This screw sets the spring load that presses a valve's rotor against its sealing face. Distances are from the front face of the valve's body.

- The stainless body has an M14 x 1 thread from 1 mm in front of that face to 5.5 mm behind it.
- The screw pushes rearward with 2 kN on a thrust bearing washer, 9.2 mm bore and 20 mm outside, whose front is 8.2 mm behind the face.
- Slackening moves the screw forward by 0.5 mm.
- A shaft of 8.96 mm turns inside it and must stay free to align itself.
- It is turned by two opposite tabs on a hub of 9 mm bore and 19 mm outside. The tabs are 4 mm wide and 1.5 mm high. Their tips rest 3 mm in front of the face, clear of the screw, and push in by 2 mm.
- 3,000 a year are needed.

The tabs decide where the front end lies. At a length of 10.5 mm it stands 2.3 mm in front of the body's face. Slackened by 0.5 mm it still clears the resting tabs by 0.2 mm, and pushed-in tabs enter it by 1.3 mm.

The screw is turned and threaded from 303 stainless. One milled slot, 4.4 mm wide and 1.5 mm deep, crosses the whole front and takes both tabs with 0.4 mm of play.

The 9.2 mm bore leaves 0.12 mm all round the shaft, so the screw doesn't steer it. The rear face bears on the washer between 9.2 and 12.8 mm diameter, or 62 mm², at 32 MPa.

Both ends have 0.6 mm chamfers to start the thread. It is greased, because stainless on stainless tends to gall.

The model, in FreeCAD:

```python
"""Adjusting screw. z runs rearward from its slotted front end, which stands 2.3 in front of the body's face."""

import FreeCAD as App
import Part
from FreeCAD import Vector

BODY_D, EDGE = 36, 0.3
TAB_W, TAB_H = 4, 1.5
ADJUST_D = 14
ADJUST_L = 10.5
ADJUST_EDGE = 0.6
ADJUST_BORE = 9.2  # clear of the shaft, so the rotor can settle flat on its sealing face
SLOT_W = TAB_W + 0.4

screw = Part.makeCylinder(ADJUST_D / 2, ADJUST_L)
rims = [e for e in screw.Edges if isinstance(e.Curve, Part.Circle)]
screw = screw.makeChamfer(ADJUST_EDGE, rims)
screw = screw.cut(Part.makeCylinder(ADJUST_BORE / 2, ADJUST_L + 2, Vector(0, 0, -1)))

# front edge of the bore
bore_rim = [
    e
    for e in screw.Edges
    if isinstance(e.Curve, Part.Circle)
    and abs(e.Curve.Radius - ADJUST_BORE / 2) < 1e-6
    and abs(e.Curve.Center.z) < 1e-6
]
screw = screw.makeChamfer(EDGE, bore_rim)

slot = Part.makeBox(BODY_D, SLOT_W, 2 * TAB_H, Vector(-BODY_D / 2, -SLOT_W / 2, -TAB_H))
screw = screw.cut(slot)

result = screw
Part.show(result)
```
